Where the cables of a small underwater vehicle reach the stern, a pull on one of them must stop before it gets to the plug. This part hangs under a flat deck with three M5 threads in a line across the vehicle, at 146, 185 and 245 mm from its centreline. The side plate's inner face is at 272 mm, and a stack of trim plates begins 12 mm behind the line of threads. Up to two 10 mm and five 6 mm rubber-sheathed cables run fore and aft about 45 mm below the deck. Their plugs are moulded on, so they cannot be threaded through a hole. A flat 8 mm bar lies under the part's whole length and closes it from below. It works in sea water, and 20 are needed a year.

Because the plugs are moulded on, the lanes are open at the bottom: the cables are laid in, and the bar shuts them. A lane for a 10 mm cable is 9 mm deep and 11 mm wide; for a 6 mm cable, 5.4 by 6.6 mm. The bar lands on the teeth and squeezes each sheath by a tenth, and the extra width gives the rubber somewhere to go. How hard a pull this holds must be tested.

The body is 113 mm long and 48 mm high, which puts the cables' axes 43.5 to 45.3 mm below the deck. At 20 mm thick it stays 2 mm clear of the trim plates. Three 5.5 mm holes run the full height, so the same M5 screws hold bar and comb to the deck; at least 3.7 mm of material stands between hole and lane.

Acetal does not corrode and is kind to the sheaths. It is routed from plate with a 6 mm cutter, which just enters the narrow lanes, and the long holes are drilled through the edge.

The part in CadQuery (millimetres):

```python
"""Cable comb. Hangs from the deck; y is up from its teeth. The cables are laid in from below, and stand proud of their lanes until the bar is screwed down."""

import cadquery as cq

CLEAR = {3: 3.4, 4: 4.5, 5: 5.5, 6: 6.6, 8: 9.0}
COMB_X = (139, 252)
COMB_T = 20
COMB_H = 48
COMB_SCREWS = (146, 185, 245)
THICK_LANES, THIN_LANES = (158, 173), (195, 205, 215, 225, 235)  # for 10 and 6 mm cables
LANE_SQUEEZE = 0.1

comb = (
    cq.Workplane("XY", origin=(COMB_X[0], 0, 0))
    .box(COMB_X[1] - COMB_X[0], COMB_H, COMB_T, centered=False)
    .edges("|Z and <Y")
    .fillet(1)
)

for d, lanes in ((10, THICK_LANES), (6, THIN_LANES)):
    slots = (
        cq.Workplane("XY")
        .pushPoints([(x, 0) for x in lanes])
        .slot2D(2 * d * (1 - LANE_SQUEEZE), d * (1 + LANE_SQUEEZE), 90)
        .extrude(COMB_T)
    )
    comb = comb.cut(slots)

screw_holes = (
    cq.Workplane("XZ", origin=(0, COMB_H, COMB_T / 2))
    .pushPoints([(x, 0) for x in COMB_SCREWS])
    .circle(CLEAR[5] / 2)
    .extrude(COMB_H)
)

result = comb.cut(screw_holes)
```
